Design one side of the hexagonal base frame of a motion platform. Six equal sides make a regular hexagon, 900 mm across its outer corners and 30 mm high, with closed corners.

At the middle of its length:
- From below it takes a steel sleeve, 21.8 mm outside and 16 mm long, that holds a levelling foot.
- From above, a 10 mm hex key must reach that foot, and so must an M8 floor anchor with a round 13 mm head.
- A 40 × 30 mm steel spoke meets its inner face.
- On three sides, a steel plate that carries two legs lies on top.

The foot pushes up with 5.4 kN at worst. Indoor use, painted. 180 a year.

A regular hexagon of 900 mm across corners has 450 mm sides, and each end must be cut at 30° to close the corners. I saw 40 × 30 × 4 mm S235 box tube to that mitre. The long side measures 450 mm and the short one 404 mm, and a 30° saw cut is all that the corner needs before welding.

Two holes are drilled on the middle of the tube, each through one wall. The lower one is 22 mm, which gives the sleeve 0.2 mm of play for welding and leaves 9 mm of the bottom wall on either side. The upper one is 14 mm. It passes the 10 mm key, 11.5 mm over its corners, and the anchor's 13 mm head. The foot's force goes from the sleeve into the bottom wall, and up both side walls to the plate above, or into the spoke on the sides without a plate.

CAD program (CadQuery, mm):

```python
"""Outer bar."""

import math
import cadquery as cq

FRAME_R = 450
TUBE_W, TUBE_H, TUBE_R = 40, 30, 4
TUBE_WALL = 4
FRAME_A = FRAME_R * math.cos(math.radians(30))
OUTER_MID = FRAME_A - TUBE_W / 2
OUTER_LEN = 2 * OUTER_MID * math.tan(math.radians(30))
KEY_HOLE = 14  # lets a hex key reach the levelling foot, and an M8 floor anchor pass through it
LEVEL_BUSH_D = 22


def tube(length, mitre=0):
    """Frame tube along X, centred; a mitre makes the +Y side the long one."""
    grow = TUBE_W * math.tan(math.radians(mitre))
    bore = (
        cq.Workplane("YZ")
        .rect(TUBE_W - 2 * TUBE_WALL, TUBE_H - 2 * TUBE_WALL)
        .extrude(length / 2 + TUBE_W, both=True)
    )
    outline = (
        cq.Workplane("XY")
        .polyline([
            (-length / 2 + grow, -TUBE_W),
            (length / 2 - grow, -TUBE_W),
            (length / 2 + grow, TUBE_W),
            (-length / 2 - grow, TUBE_W),
        ])
        .close()
        .extrude(TUBE_H, both=True)
    )
    return (
        cq.Workplane("YZ")
        .rect(TUBE_W, TUBE_H)
        .extrude(length / 2 + TUBE_W, both=True)
        .edges("|X")
        .fillet(TUBE_R)
        .cut(bore)
        .intersect(outline)
    )


def make_outer_bar():
    return (
        tube(OUTER_LEN, 30)
        .cut(cq.Workplane("XY").circle(KEY_HOLE / 2).extrude(TUBE_H))
        .cut(cq.Workplane("XY").circle(LEVEL_BUSH_D / 2).extrude(-TUBE_H))
    )


result = make_outer_bar()
```
